- This blade holds the hair in curved thinning shears: some on its tooth tips to be cut, the rest safe in its slots.
- Datum: pivot axis Z, mating face Z 0, points toward −Y, blade on +Z, teeth toward −X.
- Curve: radius 235 mm toward −Z from Y −8, 87 mm of arc. This is the blade when shut, sprung against the plain blade; free, it must curve 1° more, so that the edges press.
- The plain blade's edge, when shut, lies at X 2.3, 1.5 and 0.4 at start, middle and end. Tips must be passed by 1 mm; slot bottoms must clear it by 1 mm.
- At least 75 mm of teeth, 1.5 mm apart at most; no more than two thirds of the hair on tips.
- Pivot screw: 3.15 mm square up to Z 2.3, which must not turn in the blade. Disc springs 8 mm across sit at Z 0.9, under a click plate 8.9 mm across that the square must also hold; an 8.6 mm dial hub enters above them.
- Handle butt: Y 22, centred on X −3.5, 6 mm wide, Z 0 to 2.9.
- Load: 23 N on the last tooth, or 194 N on the first.
- Wet, disinfected daily; low cost; 4,000 a year.

The share of hair cut follows from tooth and slot width. Sixty-six slots of 0.6 mm at 1.3 mm pitch leave 65 teeth 0.7 mm wide, so at most 54% lies on tips. A 0.2 mm V in each tip stops that hair sliding off.

The slots are 3.9 to 9.9 mm deep, and their bottoms clear the plain edge by at least 1.2 mm. All are parallel and open to one side, so they can be sawn while the 420 stainless is soft, which is cheaper than cutting them hard.

The spine is one weak place. It is 2.5 mm wide and 2.9 mm thick at the first slot, and 23 N acting 82 mm away gives about 630 MPa there. Hardened steel bears that, but the root's skin sees more and needs a test.

The first tooth is another, and it fails. Of its 194 N, about 107 N pushes it sideways, toward the blade's point. Over 9.2 mm that puts about 4,400 MPa on a tooth 0.7 mm wide, some three times what hardened 420 bears. Before the blade is made, the tips must be brought in to a fair curve through X 0.5, −2.5 and −1.4 at start, middle and end, with the heel sloped in from Y −4 to meet it and both blades' inner faces twisted to suit. The same grip then puts 230 N on the first tooth. Even if the hair slips freely along the plain edge, only about 55 N pushes the tooth sideways. Over 2.8 mm that puts about 770 MPa on it, which hardened 420 bears. The plain edge still meets the teeth one after another, from heel to point, and passes every tip by at least 1.9 mm. The model doesn't have these changes yet: it still has the old tips, heel and inner faces.

A broached 3.2 mm square hole keys the screw. The 9.2 mm counterbore leaves a 0.9 mm floor for the springs, 0.15 mm a side around the click plate and 0.3 mm a side around the dial hub.

CAD program (FreeCAD, mm):

```python
"""Comb blade, drawn as sprung when shut; the free blade curves 1 degree more."""

import FreeCAD as App
import Part
from FreeCAD import Vector
from math import degrees, radians, tan

THICK, TANG_HALF, BACK_R = 2.9, 6, 1
HEEL, BLADE_L, CURVE_R = 8, 87, 235
POINT_R, POINT_TRIM, CORNER_R, CORNER_OUT = 9, 0.2, 1.5, 0.35
CURVE = degrees(BLADE_L / CURVE_R)
RIDE_END = 12  # the tang is parallel this far behind the pivot
WELD_Y, WELD_X, WELD_W = 22, -3.5, 6  # butt joint to the handle
COMB = {"edge": (-TANG_HALF, -5.8, -1.4), "back": (TANG_HALF, 6.4, 3.7), "thick": (THICK, 2.4, 1.3),
        "floor": 0.9}  # under the counterbore, whose depth keeps the click plate on the square with slack discs
PLAIN = {"edge": (-2.3, -1.5, -0.4)}
BITE = 0.03  # the two edges are drawn this far into each other at the point
EDGE_ANGLE, BEVEL_H = 45, 0.6
RIDE_LINE, HOLLOW = 0.7, 0.12  # lands and hollow of the inner faces
TEETH, PITCH, SLOT_W, FIRST_SLOT, NOTCH = 65, 1.3, 0.6, 0.5, 0.2
ROOT = (3.2, 2.9, 1.8)  # centres of the slots' round bottoms
RECESS_D = 9.2
RECESS_R = 0.5
SQUARE_HOLE = 3.2

X_AXIS = Vector(1, 0, 0)


def size(three, t):
    """A size at the fraction t of the blade, on a fair curve through its three values."""
    heel, middle, point = three
    return heel * (1 - t) * (1 - 2 * t) + 4 * middle * t * (1 - t) + point * t * (2 * t - 1)


def station(t):
    """The place on the curve at the fraction t of the blade, Z square to the inner face."""
    turn = App.Placement(Vector(0, -HEEL, -CURVE_R), App.Rotation(X_AXIS, CURVE * t))
    return turn * App.Placement(Vector(0, 0, CURVE_R), App.Rotation())


# the slots stand square to the curve's chord
CHORD = App.Placement(Vector(0, -HEEL, 0), App.Rotation(X_AXIS, CURVE / 2))
ROW = [FIRST_SLOT + k * PITCH for k in range(TEETH + 1)]
ROOTS = [(size(ROOT, s / BLADE_L), -s) for s in ROW]
NOTCHES = [(size(COMB["edge"], (s + PITCH / 2) / BLADE_L) + NOTCH, -s - PITCH / 2) for s in ROW[:-1]]


def twist(t):
    """How far each inner face stands out at its edge and falls away at its back, so that the edges touch wherever they cross."""
    apart = ((size(COMB["edge"], t) + NOTCH) ** 2 - size(PLAIN["edge"], t) ** 2) / (2 * (HEEL + BLADE_L * t))
    return (apart * tan(radians(CURVE * t)) + BITE * t) / 2


def tangent_arc(start, direction, end):
    """An arc that leaves start along the unit vector direction and runs to end."""
    chord = end - start
    halfway = direction + chord * (1 / chord.Length)
    middle = start + halfway * (chord.Length / halfway.dot(halfway))
    return Part.Arc(start, middle, end).toShape()


def centred_box(x, y, z):
    """A box with its centre at the origin."""
    return Part.makeBox(x, y, z, Vector(-x / 2, -y / 2, -z / 2))


def blade_section(blade, t):
    """Across a blade: bevelled edge, hollow inner face between two lands, round back, crowned face."""
    edge, back, thick = (size(blade[key], t) for key in ("edge", "back", "thick"))
    out = twist(t)
    bevel = Vector(edge + BEVEL_H / tan(radians(EDGE_ANGLE)), 0, BEVEL_H - out)
    edge_land = Vector(edge + RIDE_LINE, 0, -out)
    back_land = Vector(back - RIDE_LINE, 0, out)
    back_top = Vector(back, 0, thick - BACK_R)
    crown = Vector(back - BACK_R, 0, thick)
    edges = Part.makePolygon([bevel, Vector(edge, 0, -out), edge_land]).Edges
    edges.append(Part.Arc(edge_land, Vector((edge + back) / 2, 0, HOLLOW), back_land).toShape())
    edges += Part.makePolygon([back_land, Vector(back, 0, out), back_top]).Edges
    edges.append(tangent_arc(back_top, Vector(0, 0, 1), crown))
    edges.append(tangent_arc(crown, Vector(-1, 0, 0), bevel))
    section = Part.Wire(edges)
    section.Placement = station(t)
    return section


def tang(blade):
    """The flat tang, rounded along its sides."""
    points = [
        Vector(WELD_X - WELD_W / 2, WELD_Y, 0),
        Vector(WELD_X + WELD_W / 2, WELD_Y, 0),
        Vector(TANG_HALF, RIDE_END, 0),
        Vector(TANG_HALF, -HEEL, 0),
        Vector(blade["edge"][0], -HEEL, 0),
        Vector(-TANG_HALF, RIDE_END, 0),
    ]
    edges = Part.makePolygon(points).Edges
    edges.append(tangent_arc(points[-1], Vector(0, 1, 0), points[0]))
    body = Part.Face(Part.Wire(edges)).extrude(Vector(0, 0, THICK))

    bend = Vector(TANG_HALF, RIDE_END, THICK / 2)
    corner = min(body.Edges, key=lambda e: e.CenterOfMass.distanceToPoint(bend))
    body = body.makeFillet(2 * BACK_R, [corner])

    sides = [
        e for e in body.Edges
        if e.CenterOfMass.z > THICK - 0.01 and -HEEL + 0.01 < e.CenterOfMass.y < WELD_Y - 0.01
    ]
    return body.makeFillet(BACK_R, sides)


def point_outline(blade):
    """The blunt end; its round corner runs out through the back."""
    disc = Part.makeCylinder(POINT_R, 2 * THICK, Vector(0, POINT_R + POINT_TRIM, -THICK))
    outline = disc.common(centred_box(2 * (blade["back"][2] + CORNER_OUT), POINT_R, 2 * THICK))
    corners = [
        e for e in outline.Edges
        if abs(e.CenterOfMass.z) < THICK / 2 and e.CenterOfMass.y < POINT_R / 4
    ]
    return outline.makeFillet(CORNER_R, corners)


def blade_body(blade):
    """A flat, counterbored tang and the curved blade in front of it."""
    curved = Part.makeLoft([blade_section(blade, k / 6) for k in range(7)], True, False, False, 8)
    waste = centred_box(2 * POINT_R, 3 * CORNER_R, 2 * THICK).cut(point_outline(blade))
    waste.Placement = station(1)
    recess = Part.makeCylinder(RECESS_D / 2, THICK, Vector(0, 0, blade["floor"]))
    rim = min(recess.Edges, key=lambda e: e.CenterOfMass.z)
    recess = recess.makeFillet(RECESS_R, [rim])
    return tang(blade).fuse(curved).cut(waste).cut(recess)


def tooth_gaps():
    """The slots and the notches as one solid, joined up outside the blade's edge."""
    r, half_tooth, z = SLOT_W / 2, (PITCH - SLOT_W) / 2, -3 * THICK
    start = Vector(-2 * TANG_HALF, ROOTS[0][1] + r, z)
    end = Vector(-2 * TANG_HALF, ROOTS[-1][1] - r, z)
    edges = []
    path = [start]
    for k, (x, y) in enumerate(ROOTS):
        near, far = Vector(x, y + r, z), Vector(x, y - r, z)
        edges += Part.makePolygon(path + [near]).Edges
        edges.append(Part.Arc(near, Vector(x + r, y, z), far).toShape())
        path = [far]
        if k < TEETH:
            # a V in each tooth's end holds the hair
            x, y = NOTCHES[k]
            path += [
                Vector(x - half_tooth, y + half_tooth, z),
                Vector(x, y, z),
                Vector(x - half_tooth, y - half_tooth, z),
            ]
    edges += Part.makePolygon(path + [end, start]).Edges
    gaps = Part.Face(Part.Wire(edges)).extrude(Vector(0, 0, 6 * THICK))
    gaps.Placement = CHORD
    return gaps


result = (
    blade_body(COMB)
    .cut(centred_box(SQUARE_HOLE, SQUARE_HOLE, 2 * THICK))
    .cut(tooth_gaps())
)
Part.show(result)
```
